One of two beds for the profile rails of a vertical grinding head. This bed, on the right, must also hold its rail straight sideways; the other rail is then aligned to it.

- It is welded upright to the front of a steel column. The rail's seat must lie 35 mm in front of the column's plate.
- Heights from the column's foot plate: the rail reaches from 214 to 754.
- The rail is 23 mm wide and held by nine M6 x 25 screws, 60 mm apart, the middle one at 484. Each enters the bed by 12 mm.
- The carriages are 48 mm wide, and their underside runs 5.5 mm above the seat.
- A sheet-metal cover needs one M6 thread at height 152.
- Up to about 0.5 kN from each carriage, in any direction across the rail.
- 180 a year.

A rail is only as straight as the face it is pushed against, so this bed has a shoulder along the rail's outer edge. It is milled together with the seat after the bar has been welded to the column, so weld distortion is cut away.

The shoulder stands 4 mm above the seat. The carriages overhang it and run 5.5 mm above the seat, which leaves 1.5 mm of air. It is 8.5 mm wide and runs the rail's full 540 mm.

The bar is S235, 40 mm wide and 35 mm deep to the seat, and can be cut from 40 mm square stock. It is 754 mm long, from the foot plate to the rail's upper end. The M6 threads are 15 mm deep, 3 mm more than the screws enter.

CAD program (FreeCAD, mm):

```python
"""Datum bar. z = 0 is the top of the column's foot plate and y = 0 the rail's seat; the column's plate lies at y = 35.

DECK_Z, RAIL_Z, RAIL_TOP, COLUMN_Z, BELLOWS_Z and APRON_SCREW_Z are heights above the floor; the foot plate's top lies at COLUMN_Z.
"""

import FreeCAD as App
import Part
from FreeCAD import Vector


def row(count, pitch, centre=0):
    return [centre + (k - (count - 1) / 2) * pitch for k in range(count)]


PITCH = {3: 0.5, 4: 0.7, 5: 0.8, 6: 1, 8: 1.25, 10: 1.5, 12: 1.75, 16: 2, 20: 2.5}
CORE = {3: 2.5, 4: 3.3, 5: 4.2, 6: 5, 8: 6.8, 10: 8.5, 12: 10.2, 16: 14, 20: 17.5}
DECK_Z, DECK_T = 910, 38
DECK_TOP = DECK_Z + DECK_T
RAIL_Z = 1460
RAIL_L = 540
FEED_RAIL = dict(width=23, height=22, waist=17, hole=7, head=11, seat=13)
RAIL_SCREWS = row(9, 60)
RAIL_TOP = RAIL_Z + RAIL_L / 2
BAR_W = 40
BAR_T = 35
DATUM_H = 4  # the shoulder that the right rail is pushed against
PLINTH_T = 28
COLUMN_Z = DECK_TOP + PLINTH_T
BELLOWS_Z = 1110
APRON_SCREW_Z = BELLOWS_Z + 18


def drill(shape, d, depth, places):
    return shape.cut([Part.makeCylinder(d / 2, depth, p, Vector(0, 1, 0)) for p in places])


def tap(shape, d, depth, places):
    """Blind tapped holes; the core drill runs three pitches past the thread."""
    shape = drill(shape, d, depth, places)
    return drill(shape, CORE[d], depth + 3 * PITCH[d], places)


def make_rail_bar():
    """Bed for a profile rail 25."""
    bar = Part.makeBox(BAR_W, BAR_T, RAIL_TOP - COLUMN_Z, Vector(-BAR_W / 2, 0, 0))
    levels = [RAIL_Z + z for z in RAIL_SCREWS] + [APRON_SCREW_Z]
    return tap(bar, 6, 15, [Vector(0, 0, z - COLUMN_Z) for z in levels])


shoulder = Part.makeBox(
    (BAR_W - FEED_RAIL["width"]) / 2,
    DATUM_H,
    RAIL_L,
    Vector(FEED_RAIL["width"] / 2, -DATUM_H, RAIL_Z - COLUMN_Z - RAIL_L / 2),
)

result = make_rail_bar().fuse(shoulder).removeSplitter()
Part.show(result)
```
